Underwater lamps on our vehicle get knocked against walls, and their glare must not reach the cameras beside them. Design a hood that guards the window and shades it from the side.

It sits on the lamp's front face, a 62 mm flange. The glass there is 32 mm across, flush with the face, with a 26 mm opening behind it; the hood must also keep the glass from falling out. Three 2.9 mm tapping screws come through the flange from behind on a 54 mm circle, one of them straight above the lamp's axis, and reach 9 mm into the hood. Light from the middle of the window must leave freely up to 35° off the axis.

Lamps sit one above the other with their axes 69 mm apart, so neighbouring hoods must not touch. The hood floods with sea water and works at 300 m. Quantity: 100 a year.

A round bowl inside a square rim is awkward to machine and, at 100 a year, too few to mould. Printed in PA12 powder it needs no tool and no supports, and nylon takes knocks without chipping. Open to the sea, it carries no pressure difference.

The base has a 26 mm opening, so it overlaps the glass by 3 mm all round and holds it in. From there the bowl widens to 48 mm halfway and 62 mm at the rim, 40 mm out. Light from the window's centre clears the rim up to atan(31 / 40) = 38°.

The outside grows from nearly round over the flange to a 68 mm square with 15 mm corners. That leaves 1 mm to the next hood. The rim is 3 mm thick at the middle of each side and about 11 mm at the corners, which meet a wall first. Three 2.3 mm holes, 11 mm deep, let the tapping screws cut their own thread.

CAD program (build123d, mm):

```python
"""Lamp hood. A round bowl in a square rim; it also holds the glass in."""

from build123d import *

DOWN = (Align.CENTER, Align.CENTER, Align.MAX)
lamp_bore = 26
lamp_flange_d = 62
hood_pcd = 54
hood_side, hood_length, hood_r = 68, 40, 15


def ring(pcd, count, z=0, start=0, flip=False):
    """Places on a bolt circle; flipped ones look down."""
    return [Rot(0, 0, start + 360 * k / count) * Pos(pcd / 2, 0, z) * Rot(180 * flip, 0, 0) for k in range(count)]


def drilled(places, d, depth):
    """Plain holes down each place's z axis."""
    with Locations(*places):
        Cylinder(d / 2, depth, align=DOWN, mode=Mode.SUBTRACT)


with BuildPart() as part:
    for z, side, r in ((0, lamp_flange_d + 2, lamp_flange_d / 2), (hood_length / 2, hood_side - 1, hood_r + 4), (hood_length, hood_side, hood_r)):
        with BuildSketch(Plane.XY.offset(z)):
            RectangleRounded(side, side, r)
    loft()
    for z, d in ((0, lamp_bore), (hood_length / 2, 48), (hood_length, hood_side - 6)):
        with BuildSketch(Plane.XY.offset(z)):
            Circle(d / 2)
    loft(mode=Mode.SUBTRACT)
    drilled(ring(hood_pcd, 3, 0, 90, flip=True), 2.3, 11)

result = part.part
```
